Two of these go in every robot arm, so 1,000 a year. Each keeps dust and water jets out of a turning joint, to IP65.

The outer link has a bore Ø202, 4 mm deep, that ends on a step down to Ø198. Inside it a hard, smooth drive housing of Ø196 turns at up to 150°/s, one full turn either way. Outside, only a 0.6 mm slit is open to the hall. The seal stays with the link and has no screws.

Expect 0 to 50 °C, some grease and cleaning water. Drag should be small, since the arm senses collisions through its motors.

The slit sees water but no pressure, and the surface moves at only 0.26 m/s (2.62 rad/s × 98 mm). A light rubber lip is enough; a sprung shaft seal would drag more.

I mould it in NBR, which stands grease and water. The ring is 4 mm wide to fill the bore, and 202.4 mm outside. It is therefore pressed in with 0.2 mm a side, but this alone does not hold it: 0.2% of squeeze in rubber of about 5 MPa, on a section of 6.8 mm², grips the bore with less than 1 N all round, so the ring could turn with the housing. I therefore have it glued into the bore with a rubber-toughened cyanoacrylate, which must be kept off the lip. A worn ring is cut out and the bore scraped clean.

Pressing it in moves the whole ring inward by 0.2 mm, so its body, drawn 1.8 mm clear of the housing, ends 1.6 mm clear. Only the lip in the middle touches: it is a straight fin, drawn 0.2 mm into the Ø196 surface, which becomes 0.4 mm once fitted. That keeps contact all round. A solid wedge, 4 mm wide at its root and only 0.8 mm high, would do so too, but it would be squashed where it should bend. Taking 0.4 mm off 3.4 mm of rubber at 5 MPa, over a contact 2.2 mm wide, needs about 1.3 N/mm, or 800 N round the 616 mm. With a friction of 0.5 that is about 39 N m, and 100 W of heat at full speed.

The fin is therefore 0.6 mm thick and 2 mm long, on a body bored to Ø199.6, with its tip at Ø195.6. It bends aside at about 0.08 N/mm and drags about 2.5 N m, which makes 6.5 W of heat at full speed. At the arm's reach of 1.8 m this drag is only 1.4 N. The section is the same seen from both sides, so it cannot be fitted the wrong way round.

The part in CadQuery (millimetres):

```python
"""Seam seal 50. Glued into the link's mouth; its lip runs on the drive."""

import cadquery as cq

bearing = 196
SEAL_W = 4

r, lip, seat = bearing / 2 + 1.8, bearing / 2 - 0.2, bearing / 2 + 3.2
fin = 0.6  # thickness of the lip, which bends aside on the drive

result = (
    cq.Workplane("XZ")
    .polyline([(r, 0), (seat, 0), (seat, SEAL_W), (r, SEAL_W), (r, (SEAL_W + fin) / 2), (lip, (SEAL_W + fin) / 2),
               (lip, (SEAL_W - fin) / 2), (r, (SEAL_W - fin) / 2)])
    .close()
    .revolve(360, (0, 0, 0), (0, 1, 0))
)
```
